A robot's control console is a sheet-steel cabinet on a single post, and this part passes its load to the post. The post is a 70 mm tube with 4 mm walls. Measured from its axis, the cabinet's 2 mm floor reaches 220 mm forward, 160 mm back and 267 mm to each side. The cabinet's side sheets hang 4 mm below the floor at those edges. Cables rise inside the post and pass through a 50 mm hole in the floor, on the axis, where one rubber grommet has to protect them all the way up from the post. An operator may lean on the front edge with 500 N. The yearly need is 12.

The thin floor can't take the post by itself. With 500 N on the front edge, the lever to the post's wall is 220 − 35 = 185 mm. Taking a 250 mm strip, a 6 mm plate sees 500 × 185 / (250 × 6² / 6) = 62 MPa. The 2 mm floor alone would see nine times that and bend.

So the part is a 6 mm S355 plate, 520 × 360 mm, laser-cut and welded between post and floor. It is set 30 mm forward of the post's axis and covers the floor evenly, ending 10 mm inside its front and rear edges. At the sides it stays 7 mm clear of the hanging sheets, which leaves room to weld. The corners are rounded to 20 mm.

A 50 mm hole on the axis matches the floor's, so one grommet lines both. The plate is powder coated with the cabinet.

CAD program (OpenSCAD, mm):

```openscad
// Console plate.

$fn = 96;

eps = 0.01;

CONSOLE_BACK = 160;
DESK_FRONT = -220;
CONSOLE_WAY = 50;
CONSOLE_PLATE = [520, 360, 6];  // on the post, under the floor

// A plate's outline with rounded corners.
module outline(width, height, corner = 5, x = 0, y = 0) {
    translate([x, y])
        offset(r = corner)
            square([width - 2 * corner, height - 2 * corner], center = true);
}

difference() {
    linear_extrude(CONSOLE_PLATE[2])
        outline(CONSOLE_PLATE[0], CONSOLE_PLATE[1], 20, y = (CONSOLE_BACK + DESK_FRONT) / 2);
    translate([0, 0, -eps])
        cylinder(d = CONSOLE_WAY, h = CONSOLE_PLATE[2] + 2 * eps);
}
```
